- Five of these hold a camera drone off the ground: 1,000 a year.
- Datum: the aircraft's axis and the floor.
- Top: bears on the flat underside of a metal saddle, 252.6 mm above the floor. Two M3 bolts come down through it at radius 263 and 305 mm, and their lock nuts (5.5 mm across flats) must not turn.
- Foot: on the floor at radius 422 mm, so that the aircraft stands wide.
- Worst landing: 59 N upward at the foot, 1.5 times the weight of the 3 kg aircraft with a 1 kg camera.
- It lands on grass and gravel, outdoors, and should catch little wind.
- It must weigh little and change with one key.

The leg slants 138 mm outward from the middle of its bolts, so it works mainly in bending. Two rails joined by level and slanted rungs carry that as push and pull, and leave the wind a way through. Near the head, 59 N acts about 134 mm out across rails 23 mm apart. That gives about 345 N per rail, or 11.5 MPa on a section of 3 × 10 mm.

A thousand a year pays for a mould, and glass-filled nylon is tough enough for gravel. The leg lies flat in a two-part mould that parts at mid-thickness. Everything opens along the draw with 1° of draft, or 0.5° in the nut pockets, so there are no slides. The bolt holes run across the draw and are drilled afterwards.

Each nut drops into a side pocket 5.55 mm wide, which stops it turning. Small cored holes at the roots of the lugs prevent sink marks. A 2 mm web closes the narrow foot.

The part in build123d (millimetres):

```python
"""Leg."""

import math
from build123d import *

M3_CLEAR = 3.3
ARM_Z = 259
TUBE = 10
ARM_UNDER = ARM_Z - TUBE / 2
LEG_BOLTS = (263, 305)
SADDLE_WALL = 1.4
LEG_T, LEG_DRAFT, RAIL, RUNG = 10, 1, 3, 1.8
LEG_TOP = ARM_UNDER - SADDLE_WALL
LEG_BAR, LUG_W, LUG_H = 3, 11, 11
TRAP_W, TRAP_H, TRAP_FLOOR, TRAP_DRAFT = 5.55, 5.6, 3.25, 0.5  # the floor stops the nut under its bolt
INNER_RAIL, OUTER_RAIL = (267, 419), (294, 425)  # radius at the head, at the floor
RUNG_Z = (200, 158, 117, 77, 38)
BRACES = ((212, 232), (170, 187), (127, 142), (87, 99))  # height on the inner rail, on the outer rail
FOOT_WEB = 2
LEG_CORES, LEG_CORE_D = ((269.6, 245), (298.8, 248.2)), 2.4  # keep the lugs' roots from sinking


def outline(points, radius=0):
    """A face through the points, with rounded corners."""
    face = Face(Wire.make_polygon(points))
    face = face if face.normal_at().Z > 0 else -face
    return face.fillet_2d(radius, face.vertices()) if radius else face


def rail_at(rail, z, side=0):
    """A point on a rail's middle line, or on its outer (1) or inner (-1) flank."""
    lean = (rail[1] - rail[0]) / LEG_TOP
    return rail[1] - lean * z + side * RAIL / 2 * math.hypot(1, lean), z


def nut_traps():
    """Pockets in the leg's lugs, open to one side."""
    floors = [Pos(x, LEG_TOP - LEG_BAR - TRAP_H / 2, -TRAP_FLOOR) * Face.make_rect(TRAP_W, TRAP_H) for x in LEG_BOLTS]
    with BuildPart() as traps:
        for floor in floors:
            extrude(floor, LEG_T, taper=-TRAP_DRAFT)
    return traps.part


def leg_blank():
    """The leg as moulded, lying flat: x counts from the aircraft's axis, y from the floor."""
    (near, far), low, bar = LEG_BOLTS, LEG_TOP - LUG_H, LEG_TOP - LEG_BAR
    rim = outline([(near - LUG_W / 2, LEG_TOP), (near - LUG_W / 2, low), rail_at(INNER_RAIL, low, -1), rail_at(INNER_RAIL, 0, -1), rail_at(OUTER_RAIL, 0, 1),
                   rail_at(OUTER_RAIL, low, 1), (far + LUG_W / 2, low), (far + LUG_W / 2, LEG_TOP)], 1)
    bars = sorted([(z, z, RUNG / 2) for z in RUNG_Z] + [(a, b, RUNG * 0.8) for a, b in BRACES], reverse=True)
    bars = [(bar, bar, 0), *bars, (LEG_BAR, LEG_BAR, 0)]
    windows = [outline([rail_at(INNER_RAIL, a[0] - a[2], 1), rail_at(INNER_RAIL, b[0] + b[2], 1), rail_at(OUTER_RAIL, b[1] + b[2], -1), rail_at(OUTER_RAIL, a[1] - a[2], -1)], 0.8)
               for a, b in zip(bars, bars[1:])]
    traps = nut_traps()
    cores = [Pos(*spot) * Face(Wire.make_circle(LEG_CORE_D / 2)) for spot in LEG_CORES]
    with BuildPart() as leg:
        extrude(rim, LEG_T / 2, taper=LEG_DRAFT)
        for window in windows[:-1] + cores:
            extrude(window, LEG_T / 2, taper=-LEG_DRAFT, mode=Mode.SUBTRACT)
        extrude(Pos(0, 0, FOOT_WEB / 2) * windows[-1], LEG_T / 2, taper=-LEG_DRAFT, mode=Mode.SUBTRACT)
        mirror(about=Plane.XY)
        add(traps, mode=Mode.SUBTRACT)
    return leg.part


blank = leg_blank()
with BuildPart() as leg:
    add(blank)
    with Locations(*[Location((x, LEG_TOP, 0), (-90, 0, 0)) for x in LEG_BOLTS]):
        Hole(M3_CLEAR / 2, LEG_BAR + 1)

result = leg.part
```
